Two air lines must reach a turning head through one hollow shaft with a 7 mm bore. One line holds parts by vacuum; the other changes between vacuum and a 0.05 MPa puff. A tube in the middle keeps them apart.

- Datum is the bottom of the tube, where it opens into a chamber in the head.
- From 0 to 18.5 mm it passes two plates with 4.1 mm bores, and must keep the two lines apart there.
- At the top it is held in a bush with a 4.1 mm bore, whose end is 234 mm above the datum.
- The inner line needs at least 6 mm² of passage, and the gap round the tube at least 20 mm².
- It turns with the shaft, so it carries no load but air pressure.
- Moist air passes through.
- 300 a year.

Stock capillary tube of 4 mm outside and 3 mm inside does the whole job, so the only work is to saw it to 234 mm, take the burrs off both ends, inside and out, and blow it clean. A burr left on would catch in the 4.1 mm bores, or come loose and end up in the head's valves. Its bore gives 7.1 mm², and the gap to the shaft's 7 mm bore gives 25.9 mm², both above what is asked.

In the 4.1 mm bores it has 0.05 mm of play all round. Over 18.5 mm of length that is a narrow path between the lines, and the tube can still be slid in from the top. At the top it is glued into the bush, which fixes its height and seals that end.

I choose stainless 304 because moist air would rust plain steel, and rust flakes would end up in the head's valves. The 0.5 mm wall keeps the tube straight in handling.

The part in build123d (millimetres):

```python
"""Air tube. Heights are from the machine's floor: the tube's bottom, the brief's datum, is at z = 967."""

from math import acos, sin, tan
from build123d import *

SHAFT_TOP = 1192
TUBE_NOSE = 9
BLOW_PLATE_Z = (956, 967)


def outline(corners):
    """A sketch through corners (u, v), or (u, v, radius) where one is rounded."""
    ends = []
    for before, corner, after in zip(corners[-1:] + corners[:-1], corners, corners[1:] + corners[:1]):
        at = Vector(*corner[:2])
        if len(corner) == 2:
            ends.append([at])
            continue
        back, on = (Vector(*before[:2]) - at).normalized(), (Vector(*after[:2]) - at).normalized()
        half, r = acos(back.dot(on)) / 2, corner[2]
        ends.append([at + back * (r / tan(half)), at + (back + on).normalized() * (r / sin(half) - r), at + on * (r / tan(half))])
    return chain(ends)


def chain(ends):
    """A sketch of points and three-point arcs, joined by lines."""
    edges = []
    for this, following in zip(ends, ends[1:] + ends[:1]):
        if len(this) == 3:
            edges.append(Edge.make_three_point_arc(*this))
        if (Vector(this[-1]) - Vector(following[0])).length > 1e-6:
            edges.append(Edge.make_line(this[-1], following[0]))
    return Sketch([Face(Wire(edges))])


def rect(us, vs, r=0):
    return [(u, v, r) if r else (u, v) for u, v in ((us[0], vs[0]), (us[1], vs[0]), (us[1], vs[1]), (us[0], vs[1]))]


def turned(profile, places=(Location(),), mode=Mode.ADD):
    """Revolves a profile of (radius, height) about the z axis of each place."""
    with BuildPart(mode=Mode.PRIVATE) as body:
        revolve(Plane.XZ * outline(profile).face(), Axis.Z)
    with Locations(*places):
        add(body.part, mode=mode)


inside = 3
outside = 4
span = (BLOW_PLATE_Z[1], SHAFT_TOP + TUBE_NOSE)

with BuildPart() as part:
    turned(rect((inside / 2, outside / 2), span))

result = part.part
```
